- A push-on stop for the shafts of a children's building set. In one toy train, four keep the wagon wheels on and two keep the hitch pins from lifting out.
- Shaft: hexagon, 3.3 mm across flats, corners rounded to 3.75 mm.
- Beside a wheel, 7.3 mm of shaft stands free.
- Under a hitch, the bush bears against a plate with a 4.0 mm hole. There 6.3 mm of shaft stands free at one hitch and 3.1 mm at the other.
- A child pushes it on and pulls it off by hand, many times.
- It turns with the wheel and carries only light end thrust.
- Yearly need: 300,000.

Small fingers need something to hold, so the bush is 9 mm across. That also gives it a broad face round a 4.0 mm hole. It is 6.3 mm long, and beside a wheel the shaft shows by 1 mm.

A plain hexagonal bore with a tight fit would press on six long faces, and small errors would make it loose or immovable. I leave 0.06 mm of play across the flats and let three blunt ribs grip, 0.03 mm tight. Cones at both mouths guide the shaft in, so the bush goes on either way round. On the 3.1 mm shaft end it grips much less, which is the weaker of its two uses.

ABS gives the ribs some spring. The outside tapers by 0.6°, and the mould parts at the wide end, with a core pin for the bore. The cone at the narrow end is wider than the hexagon and would lock that pin in, so a short stub on the other mould half shapes it and meets the pin 0.5 mm inside the mouth.

The part in CadQuery (millimetres):

```python
"""Bush."""

import math
import cadquery as cq

LEAST_DRAFT = 0.6
GRIP = 0.03  # interference of pegs and kit shafts, on blunt ridges, for a child's hand; the moulds are tuned to gauges: sockets +0.01, pegs and shafts -0.01
RIB_W, RIB_PLAY = 0.5, 0.06  # ribs in a socket with flats, and the play beside them
SOCKET_D = 4
HEX = 3.3  # kit shaft, across flats
BUSH_D = 9
BUSH_L = 6.3


def drafted_disc(d, start, end, taper):
    """Diameter d on z = start, and narrower toward the end."""
    end_r = d / 2 - abs(end - start) * math.tan(math.radians(taper))
    return (
        cq.Workplane("XZ")
        .polyline([(0, start), (d / 2, start), (end_r, end), (0, end)])
        .close()
        .revolve(360, (0, 0), (0, 1))
    )


def hex_bore(length):
    """The socket for a kit shaft, from z = 0 down, with a lead-in at both mouths: only three blunt ridges grip the shaft."""
    flat = (HEX + RIB_PLAY) / 2
    hole = cq.Workplane("XY").polygon(6, 2 * flat / math.cos(math.radians(30))).extrude(-length)
    ridge = (
        cq.Workplane("XY")
        .polyline([(flat - (RIB_PLAY + GRIP) / 2, 0), (flat, -RIB_W / 2), (flat, RIB_W / 2)])
        .close()
        .extrude(-length)
    )
    for angle in (30, 150, 270):
        hole = hole.cut(ridge.rotate((0, 0, 0), (0, 0, 1), angle))
    lead_in = (
        cq.Workplane("XZ")
        .polyline([(0, 0), (SOCKET_D / 2 + 0.05, 0), (HEX / 2 - 0.1, -0.5), (0, -0.5)])
        .close()
        .revolve(360, (0, 0), (0, 1))
    )
    return hole.union(lead_in).union(lead_in.mirror("XY").translate((0, 0, -length)))


bush = (
    drafted_disc(BUSH_D, -BUSH_L, 0, taper=LEAST_DRAFT)
    .faces(">Z")
    .edges()
    .fillet(0.5)
    .cut(hex_bore(BUSH_L))
)

result = bush
```
